- Guards the back of a boat's air propeller and carries its motor.
- Datum: fan axis, in the propeller's middle plane; distances aft of it, in mm.
- Propeller: 114 in diameter, thrust 1 N.
- Motor: 28 in diameter; mounting face at 31.5, M3 holes on a cross of 19 (level) x 16 (upright). Three 2 mm wires leave it downward.
- Side posts: inner faces 66 from the axis, M3 hole at 23.
- Pylon: 17 wide, aft face at 8, M3 holes 73 and 81 below the axis.
- Front guard: meets this piece at 0; four 2.2 mm screws on a 68.5 radius, at 45° to the level.
- The rudders begin at 37.
- ISO 13857 for fingers; any bar takes a 30 N push. Spray.
- 1 a year.

Guard and motor mount share one load path, so they are one piece. Air must pass and fingers must not: six rings at 7 mm pitch leave slots of 5.6 mm, and the cone starts 14 mm behind the propeller, beyond the 10 mm that ISO 13857 asks for this slot.

Rings are 1.4 mm wide but 4.5 mm deep along the air stream; the eight ribs are 2.6 x 5.5 mm. The outer ring is worst off. It spans about 42 mm between ribs, so 30 N gives 30 x 42 / 8 = 158 N mm on 4.7 mm³, or 33 MPa. Sintered PA12 bears that, and builds the open cone without supports.

The cone ends in a 3 mm hub for the motor. Two ears take the posts' bolts and a 6 mm tongue reaches down behind the pylon. A lip inside the rim centres the front guard. The inmost ring has a 7.2 mm gap, which the motor's wires fill.

CAD program (build123d, mm):

```python
"""Rear cage. z aft along the fan's axis from the propeller's middle plane, y down."""

import math
from build123d import *

M3_HOLE = 3.4
TAP_PILOT = 1.7
PLAY = 0.2  # a side, between printed pieces
CAGE_R, CAGE_WALL = 66, 2
REAR_RIM, REAR_DEPTH, REAR_HUB_R, REAR_RIBS = 14, 34.5, 17, 8
HUB_T, RINGS, RING_PITCH, RING_W = 3, 6, 7, 1.4  # slots of 5.6, which must stand at least 10 from the blades (ISO 13857)
RING_RS = [CAGE_R - CAGE_WALL + RING_W / 2 - k * RING_PITCH for k in range(RINGS, 0, -1)]
REAR_RIB = (2.6, 5.5)
REAR_RING_T = 4.5
LUG_R, LUG_D, LUG_T = 68.5, 7, 4
EAR_T, EAR_BOLT = 4.5, 23
TONGUE_T, TONGUE_BOLTS = 6, (73, 81)  # below the fan's axis
MOTOR_CROSS = (19, 16)
MOTOR_HOLES = [(s * MOTOR_CROSS[0] / 2, 0) for s in (-1, 1)] + [(0, s * MOTOR_CROSS[1] / 2) for s in (-1, 1)]
PHASE_PITCH = 2.2
PYLON_W = 17
BASE = (Align.CENTER, Align.CENTER, Align.MIN)
X, Y, Z = Vector(1, 0, 0), Vector(0, 1, 0), Vector(0, 0, 1)
SIDES = (1, -1)


def at(x, y, z, axis=Z, x_dir=None):
    """A place whose z points along axis."""
    return Location(Plane((x, y, z), x_dir=x_dir or (Y if abs(axis.X) > 0.9 else X), z_dir=axis))


def polygon(points):
    """A face through points, whichever way they run."""
    area = sum(a[0] * b[1] - b[0] * a[1] for a, b in zip(points, [*points[1:], points[0]]))
    return Face(Wire.make_polygon(points if area > 0 else points[::-1]))


def grille(way, rim, depth, hub_r, ribs, rib_w, rib_t, ring_t, first):
    """Half of the cage: a rim, rings and ribs on a cone, and a hub."""
    edge = CAGE_R - CAGE_WALL / 2

    def skin(r):
        return rim + (depth - rim) * (edge - r) / (edge - hub_r)

    def strip(r0, r1, t):
        return polygon([(r0, way * skin(r0)), (r1, way * skin(r1)), (r1, way * (skin(r1) - t)), (r0, way * (skin(r0) - t))])

    with BuildPart() as half:
        with BuildSketch(Plane.XZ):
            add(polygon([(CAGE_R - CAGE_WALL, 0), (CAGE_R, 0), (CAGE_R, way * (rim + 0.5)), (CAGE_R - CAGE_WALL, way * (rim + 0.5))]))
            add(polygon([(0, way * (depth - HUB_T)), (hub_r, way * (depth - HUB_T)), (hub_r, way * depth), (0, way * depth)]))
            for r in RING_RS:
                add(polygon([(r + u * RING_W / 2, way * (skin(r) - v)) for u, v in ((-1, 0.5), (1, 0.5), (1, 0.5 + ring_t), (-1, 0.5 + ring_t))]))
        revolve(axis=Axis.Z)
        with BuildSketch(Plane.XZ) as side:
            add(strip(hub_r - 1.5, edge, rib_t))
            add(polygon([(0, way * depth), (CAGE_R, way * depth), (CAGE_R, way * 2 * depth), (0, way * 2 * depth)]), mode=Mode.SUBTRACT)
        rib = extrude(amount=rib_w / 2, both=True, mode=Mode.PRIVATE)
        with PolarLocations(0, ribs, first):
            add(rib)
    return half.part


LUGS = [(LUG_R * math.cos(math.radians(a)), LUG_R * math.sin(math.radians(a))) for a in range(45, 360, 90)]

rim_in = CAGE_R - CAGE_WALL
with BuildPart() as cage:
    add(grille(1, REAR_RIM, REAR_DEPTH, REAR_HUB_R, REAR_RIBS, *REAR_RIB, REAR_RING_T, 180 / REAR_RIBS))
    with BuildSketch(Plane.XZ):  # a lip centres the front half
        add(polygon([(rim_in - 1.3, -1.5), (rim_in - PLAY, -1.5), (rim_in - PLAY, 0), (rim_in + 1, 0), (rim_in + 1, 2), (rim_in - 1.3, 2)]))
    revolve(axis=Axis.Z)
    with Locations(LUGS):
        Cylinder(LUG_D / 2, 2 * LUG_T, align=BASE)
        Hole(TAP_PILOT / 2)
    with Locations([(s * (CAGE_R - EAR_T / 2), 0, REAR_RIM - 3) for s in SIDES]):
        Box(EAR_T, 10, EAR_BOLT + 8 - REAR_RIM, align=BASE)
    with Locations([at(s * CAGE_R, 0, EAR_BOLT, X) for s in SIDES]):
        Cylinder(M3_HOLE / 2, 2 * EAR_T, mode=Mode.SUBTRACT)
    with Locations((0, rim_in + 0.5, REAR_RIM)):
        Box(PYLON_W, TONGUE_BOLTS[-1] + 4.5 - rim_in, TONGUE_T, align=(Align.CENTER, Align.MIN, Align.MAX))
    with Locations([(0, y) for y in TONGUE_BOLTS] + MOTOR_HOLES):
        Hole(M3_HOLE / 2)
    Hole(4)
    with Locations((0, RING_RS[0], 0)):  # the motor's wires fill this gap in the first ring
        Box(3 * PHASE_PITCH + 0.6, RING_PITCH, REAR_DEPTH, align=BASE, mode=Mode.SUBTRACT)

result = cage.part
```
